Design the swinging handle that unlatches a transceiver and then pulls it out of its cage. A finger loads its crossbar with up to 30 N, and it swings 80° forward from hanging down.

Datum: nose face's middle, x rearward, z up from the nose's underside, millimetres.
- Pivots: 1.6 pins at x 3.1, z 7.9 on both sides, their heads starting at y ±9.825.
- Slider cheeks inside the handle: outer faces y ±9.175, each with a bump 0.2 high and 1.1 across at x 5.15, z 1.6. The handle must snap over it to stay shut.
- Two drive pins to carry, 4.1 from the pivot and 14° below the rearward horizontal, with 0.9 tails.
- LC cables plug into the front at z 4.7, latches downward, and must be free when the handle hangs.
- A nylon grip goes round the crossbar.

Indoor use. 50,000 a year.

There is 0.65 between cheek and pin head, so the legs are 0.5 sheet with 0.075 of play on each side. One U of half-hard 304 strip does the job, pierced and folded in a progressive die.

The pivot holes are 1.7, for 0.1 of play. The drive pins' holes are 0.9, to fit their tails. Each leg widens to the rear to carry its pin, and this wider part ends in a short finger just behind the cheek's bump. To open, the leg must spring outward by about 0.125.

The crossbar hangs at z -2.9 to -2.4, below the nose and the plugs, and is bowed back in the middle. It is 2.85 wide. A 30 N pull spread over its 19 span gives 30 × 19 / 8 / 0.119 = 600 MPa, which annealed strip would not stand. A pull at the middle alone is harsher and needs the grip's help, so it must be tested.

CAD program (FreeCAD, mm):

```python
"""Bail."""

import FreeCAD as App
import Part
from FreeCAD import Vector
from math import cos, radians, sin, tan

WIDTH = 18.35
SIDE = WIDTH / 2
PLAY = 0.1
NOSE_L = 8.55
SHEET, BEND_R, GAP = 0.5, 0.5, 0.075
PIVOT_X, PIVOT_Z = 3.1, 7.9
PIVOT_D = 1.6
CAM_R = 4.1
CAM_ANGLE = -14
CAM_HOLE = 0.9
CAM_X, CAM_Z = PIVOT_X + CAM_R * cos(radians(CAM_ANGLE)), PIVOT_Z + CAM_R * sin(radians(CAM_ANGLE))
BAIL_SIDE = SIDE + GAP + SHEET
BAIL_X, LEG_END, BAIL_TOP, BAIL_FOOT = 1.3, 4.15, 10.1, -2.9
ARCH, ARCH_W, ARCH_MOUTH_W = 1.4, 7, 14  # the crossbar bows back in the middle


def rounded(corners):
    """A polygon from corners (x, y, radius)."""
    points = [Vector(x, y, 0) for x, y, _ in corners]
    starts, ends, arcs = [], [], []
    for i, (_, _, radius) in enumerate(corners):
        corner = points[i]
        start = end = corner
        arc = None
        if radius:
            back = (points[i - 1] - corner).normalize()
            ahead = (points[(i + 1) % len(points)] - corner).normalize()
            half = back.getAngle(ahead) / 2
            start = corner + back * (radius / tan(half))
            end = corner + ahead * (radius / tan(half))
            middle = corner + (back + ahead).normalize() * (radius / sin(half) - radius)
            arc = Part.Arc(start, middle, end).toShape()
        starts.append(start)
        ends.append(end)
        arcs.append(arc)
    edges = []
    for i, arc in enumerate(arcs):
        edges.append(Part.LineSegment(ends[i - 1], starts[i]).toShape())
        if arc:
            edges.append(arc)
    return Part.Face(Part.Wire(edges))


def both_sides(corners):
    """Corners on the +y side, followed by their mirror images."""
    return corners + [(x, -y, radius) for x, y, radius in reversed(corners)]


LEG = [(BAIL_X, BAIL_TOP, 1.3), (7.2, BAIL_TOP, 1.2), (8.35, 7.8, 2), (8.35, 5.2, 2), (6.9, 3, 1.5), (6.9, 0.5, 0.55), (5.65, 0.5, 0.55), (5.65, 2.5, 0.7), (LEG_END, 2.5, 0.7)]


def bowed(x):
    """One edge of the bail's crossbar, on the +y side, from outside inward."""
    return [(x, ARCH_MOUTH_W / 2, 4), (x + ARCH, ARCH_W / 2, 4)]


def channel(side, back, reach, x0, x1):
    """A U of sheet along x: its back's outside at z = back, its legs' outsides at y = +-side, ending at z = reach."""
    outside = both_sides([(reach, side, 0), (back, side, BEND_R + SHEET)])
    inside = both_sides([(reach, side - SHEET, 0), (back + SHEET, side - SHEET, BEND_R)])
    profile = rounded(outside + inside[::-1])
    profile = profile.rotated(Vector(0, 0, 0), Vector(0, 1, 0), -90)  # x becomes z
    return profile.translated(Vector(x0, 0, 0)).extrude(Vector(x1 - x0, 0, 0))


def crossbar(end):
    """The crossbar from below, out to y = +-end."""
    front, rear = BAIL_X, LEG_END
    return rounded(both_sides([(front, end, 0), *bowed(front)]) + both_sides([(rear, end, 0), *bowed(rear)])[::-1])


def cross_pin(x, z, diameter):
    """A cylinder along y, through both legs."""
    return Part.makeCylinder(diameter / 2, 2 * WIDTH, Vector(x, -WIDTH, z), Vector(0, 1, 0))


leg_outline = rounded([(BAIL_X, BAIL_FOOT, 0), *LEG, (LEG_END, BAIL_FOOT, 0)])
leg_outline = leg_outline.rotated(Vector(0, 0, 0), Vector(1, 0, 0), 90)
legs = leg_outline.translated(Vector(0, -WIDTH, 0)).extrude(Vector(0, 2 * WIDTH, 0))
legs = legs.cut(cross_pin(PIVOT_X, PIVOT_Z, PIVOT_D + PLAY))
legs = legs.cut(cross_pin(CAM_X, CAM_Z, CAM_HOLE))
bail = channel(BAIL_SIDE, BAIL_FOOT, BAIL_TOP, BAIL_X, NOSE_L).common(legs)

# the bowed crossbar takes the straight one's place
end = BAIL_SIDE - SHEET - BEND_R
bail = bail.cut(Part.makeBox(2 * NOSE_L, 2 * end, SHEET, Vector(-NOSE_L, -end, BAIL_FOOT)))
bail = bail.fuse(crossbar(end).translated(Vector(0, 0, BAIL_FOOT)).extrude(Vector(0, 0, SHEET)))

result = bail.removeSplitter()
Part.show(result)
```
